- Carries one drive wheel of a robot vacuum and turns it from the last gear.
- Datum: along the axle, z 0 at the gear case's motor face, z outward; mm.
- Wheel: 4.5 bore, from z −20 to −4.2, centre of its tread at z −11.
- Bushes: 5.0 bore, 9 outside, at z −3 to 2 and z 15.2 to 20.2. The outer one's seat is closed just behind it.
- Gear: 4.94 bore, from z 8.6 to 15.05.
- Assembly: goes in from the gear side through the inner bush; gear and wheel follow from either end.
- It may not slide toward the wheel.
- Load: 33 N at the tread with the robot on one wheel; 0.65 N m peak torque.
- Damp floors. 60,000 a year.

Sixty thousand short steel pins with one collar are a cold-heading job. One blow upsets the collar and thins the wheel's end, with almost no waste, where turning would cut the whole bar down from the collar's size. C10C is soft enough to form and strong enough here.

- The journals are 4.96 mm, for 0.04 mm of play in the bushes. The wheel overhangs the inner bush's middle by 10.5 mm, so bending is 33 × 10.5 / 12.0 = 29 MPa.
- The wheel's seat is 4.56 mm. It has to pass through the 5 mm bush with its knurl already on, so it can't have the journal's diameter.
- Knurls at the wheel and gear seats carry the torque without keys or flats.
- The collar, 7.2 mm across and 1.6 mm thick, starts at z 2.15. It meets the inner bush after 0.15 mm and stops the axle from sliding toward the wheel.
- Zinc plating protects it on damp floors.

The part in CadQuery (millimetres):

```python
"""Wheel axle."""

import cadquery as cq

AXLE_Z, COLLAR_Z, JOURNAL_R = (-18, 20), (2.15, 3.75), 2.48
HUB_END = -4.2
HUB_BORE = 4.5


def axle_section():
    """The wheel's seat is thin enough to pass through the bush with its knurl."""
    (z0, z1), (c0, c1), r, thin = AXLE_Z, COLLAR_Z, JOURNAL_R, HUB_BORE / 2 + 0.03
    return [
        (0, z0),
        (thin - 0.4, z0),
        (thin, z0 + 0.4),
        (thin, HUB_END),
        (r, HUB_END + 0.4),
        (r, c0),
        (3.4, c0),
        (3.6, c0 + 0.2),
        (3.6, c1 - 0.2),
        (3.4, c1),
        (r, c1),
        (r, z1 - 0.4),
        (r - 0.4, z1),
        (0, z1),
    ]


def make_wheel_axle():
    """Knurled where wheel and output gear are pressed on; the knurls aren't drawn."""
    return (
        cq.Workplane("XZ")
        .polyline(axle_section())
        .close()
        .revolve(360, (0, 0, 0), (0, 1, 0))
    )


result = make_wheel_axle()
```
